Design half of a mecanum wheel's rim, such that two equal halves make one wheel. The wheel rolls on a 60 mm circle and is 30 mm wide; its middle plane is the datum.

Nine rollers sit 40 degrees apart. Their axes pass 24 mm from the wheel's axis, at 45 degrees to it, and lean clockwise toward the outer face as you look at that face. Each turns freely on a steel pin, 2 mm across and 34 long. A roller's core is 29.2 mm long; its tread is 12 mm across in the middle and 8.2 at the ends.

A hub 30 mm in diameter enters one half from outside. It has a hexagonal driving sleeve, 15.4 mm across flats at its root and 15.2 at its tip, which passes the middle plane, and three bosses that stand 2 mm from that plane on an 11.5 mm radius, each opposite a flat of the sleeve. Three 2.2 mm tapping screws come up into them through both halves.

One roller may carry 6.6 N. Nothing but treads may touch the floor. Nine loose rollers must stay put while the wheel is closed. 4,000 halves a year.

Splitting the wheel at its middle plane lets blind pockets trap both ends of every pin, with no clips. Turned over, a half keeps the lean of its rollers, so one ABS moulding serves on both sides.

Each half has a 2 mm web, a drum and a flange with nine domed ears. An ear's face stands 15 mm from the roller's middle, 0.4 mm beyond the core. Its crest is blunted to 29 mm radius, 1 mm inside the rolling circle, so it stays off the floor when the tread gives.

The pockets open toward the web, so they release from a straight mould. They are 1.94 mm wide and nip the 2 mm pins, and the rollers stand by themselves during assembly. Chamfered mouths guide the pins in.

Three 2.5 mm dowels and three 2.6 mm holes in each web line up the halves before the second row of pins meets its pockets. A hexagonal opening in the web takes the hub's sleeve and its torque.

CAD program (CadQuery, mm):

```python
"""Rim B."""

from math import cos, radians, sin, tan
import cadquery as cq

GRID = 10
DRAFT = 1
BEAM_DRAFT = 0.6
LEAD = 0.3
WHEEL_RADIUS = 30
RIM_FACE = 15
ROLLERS, ROLLER_ANGLE, ROLLER_ORBIT = 9, 45, 24
PIN_D, PIN_LENGTH, PIN_PLAY, PIN_END_PLAY = 2, 34, 0.05, 0.2
PIN_GRIP = 0.03  # each side of a pocket nips the pin, so that a roller stands while the other rim is put on
DOWEL_D, DOWEL_LENGTH, DOWEL_PLAY, DOWEL_TURN = 2.5, 5.5, 0.1, 40  # they bring the two rims in line before the pins meet their pockets
EAR_AT, EAR_ORBIT, EAR_RADIUS, EAR_ROOT, EAR_ROOT_RADIUS = 15, 22.6, 4.5, 16.5, 3.5
EAR_Z = EAR_AT * cos(radians(ROLLER_ANGLE))
EAR_CLEARANCE, EAR_CROWN = 1, 10  # an ear's crest stays inside the rolling circle, off the floor as tread, play and frame give
FLANGE_RADIUS, FLANGE_EDGE, RELIEF_FROM, RELIEF_HALF = 21.5, 3, 18.6, 5.2
DRUM_INSIDE, DRUM_OUTSIDE, WEB = 15.2, 17.1, 2
SLEEVE = 15.4
HUB_SCREWS = 3
HUB_SCREW_RADIUS = 11.5
HUB_CLEAR = 2.4


def lean(depth, angle=DRAFT):
    return depth * tan(radians(angle))


def turned(points):
    """A solid of revolution about z through (radius, z) points."""
    return cq.Workplane("XZ").polyline(points).close().revolve(360, (0, 0, 0), (0, 1, 0))


def around(body, count, radius=0, start=0):
    """Copies of a body, evenly turned about z."""
    return (
        cq.Workplane("XY")
        .polarArray(radius, start, 360, count)
        .eachpoint(lambda loc: body.val().moved(loc))
    )


def slant(along, across):
    """(y, z) of a point given along a roller's axis and square to it."""
    c, s = cos(radians(ROLLER_ANGLE)), sin(radians(ROLLER_ANGLE))
    return along * s - across * c, along * c + across * s


def ear():
    """The dome that closes one end of a roller, running down into the flange. Its crest is blunted toward the floor."""
    face = cq.Plane(origin=(0, *slant(EAR_AT, 0)), xDir=(1, 0, 0), normal=(0, *slant(1, 0)))
    diagonal = cos(radians(45))
    dome = (
        cq.Workplane(face)
        .moveTo(EAR_ROOT - EAR_ROOT_RADIUS, 0)
        .lineTo(EAR_ORBIT + EAR_RADIUS, 0)
        .threePointArc((EAR_ORBIT + EAR_RADIUS * diagonal, EAR_RADIUS * diagonal), (EAR_ORBIT, EAR_RADIUS))
        .lineTo(EAR_ROOT, EAR_ROOT_RADIUS)
        .threePointArc(
            (EAR_ROOT - EAR_ROOT_RADIUS * diagonal, EAR_ROOT_RADIUS * diagonal),
            (EAR_ROOT - EAR_ROOT_RADIUS, 0),
        )
        .close()
        .revolve(180, (0, 0, 0), (1, 0, 0))
    )
    crown = (
        cq.Workplane("XZ", origin=(0, 0, EAR_Z))
        .moveTo(-(WHEEL_RADIUS - EAR_CLEARANCE - EAR_CROWN), 0)
        .circle(EAR_CROWN)
        .revolve(360, (0, 0, 0), (0, 1, 0))
    )
    return dome.intersect(crown)


def roller_relief():
    """Room in the flange for a roller's end, and the blind pocket for its pin, open toward the middle of the wheel and chamfered at its mouth."""
    half, tight, tip = PIN_D / 2 + PIN_PLAY, PIN_D / 2 - PIN_GRIP, PIN_LENGTH / 2 + PIN_END_PLAY
    corner, mouth, wide = slant(tip, -half), EAR_Z - 4, tight + LEAD
    flare = lean(corner[1] - mouth)
    slot = (
        cq.Workplane("YZ", origin=(ROLLER_ORBIT, 0, 0))
        .polyline([slant(EAR_AT - 1, half), (corner[0] + flare, mouth), corner, slant(tip, half)])
        .close()
        .extrude(wide, both=True)
    )
    outline = (
        cq.Workplane(cq.Plane(origin=(ROLLER_ORBIT, 0, 0), xDir=(1, 0, 0), normal=(0, *slant(0, 1))))
        .polyline([(wide, 0), (wide, EAR_AT), (tight, EAR_AT + LEAD), (tight, tip),
                   (-tight, tip), (-tight, EAR_AT + LEAD), (-wide, EAR_AT), (-wide, 0)])
        .close()
        .extrude(GRID, both=True)
    )
    # the outer corner is filled, so that the ear keeps its wall
    filling = (
        cq.Workplane("XY", origin=(ROLLER_ORBIT, corner[0], 0))
        .polyline([(1.6, -0.8), (1.6, 0.4), (-0.05, 0.4)])
        .close()
        .extrude(RIM_FACE)
    )
    pocket = slot.intersect(outline).cut(filling)
    room = (
        cq.Workplane("YZ", origin=(RELIEF_FROM, 0, 0))
        .polyline([slant(EAR_AT - RELIEF_HALF - 1, RELIEF_HALF), slant(EAR_AT, -1), slant(EAR_AT, RELIEF_HALF)])
        .close()
        .extrude(WHEEL_RADIUS - RELIEF_FROM)
    )
    return room.union(pocket)


def rim_bore():
    return turned([(0, WEB), (DRUM_INSIDE - lean(RIM_FACE - WEB, BEAM_DRAFT), WEB), (DRUM_INSIDE, RIM_FACE), (0, RIM_FACE)])


def make_rim_a():
    """Half a rim; two of one hand meet web to web at z = 0. The draft of the hub's sleeve gives it its play in the keyway."""
    keyway = cq.Workplane("XY").polygon(6, SLEEVE, circumscribed=True).extrude(WEB)  # a flat toward +x
    screw_holes = (
        cq.Workplane("XY")
        .polarArray(HUB_SCREW_RADIUS, 0, 360, HUB_SCREWS)
        .circle(HUB_CLEAR / 2)
        .extrude(WEB)
    )
    tip, eye = DOWEL_D / 2 - lean(DOWEL_LENGTH, BEAM_DRAFT), (DOWEL_D + DOWEL_PLAY) / 2
    dowel = turned([(0, 0), (DOWEL_D / 2, 0), (tip, 2 * LEAD - DOWEL_LENGTH), (tip - LEAD, -DOWEL_LENGTH), (0, -DOWEL_LENGTH)])
    dowel_hole = turned([(0, 0), (eye + LEAD, 0), (eye, LEAD), (eye, WEB), (0, WEB)])
    body = turned([(0, 0), (DRUM_OUTSIDE - lean(EAR_Z), 0), (DRUM_OUTSIDE, EAR_Z), (FLANGE_RADIUS, EAR_Z),
                   (FLANGE_RADIUS - lean(RIM_FACE - EAR_Z, 5), RIM_FACE), (0, RIM_FACE)])
    return (
        body.faces(">Z").edges().fillet(FLANGE_EDGE)
        .union(around(ear(), ROLLERS))
        .cut(around(roller_relief(), ROLLERS))
        .cut(rim_bore())
        .cut(keyway)
        .cut(screw_holes)
        .union(around(dowel, HUB_SCREWS, HUB_SCREW_RADIUS, DOWEL_TURN))
        .cut(around(dowel_hole, HUB_SCREWS, HUB_SCREW_RADIUS, -DOWEL_TURN))
    )


result = make_rim_a().mirror("XZ")
```
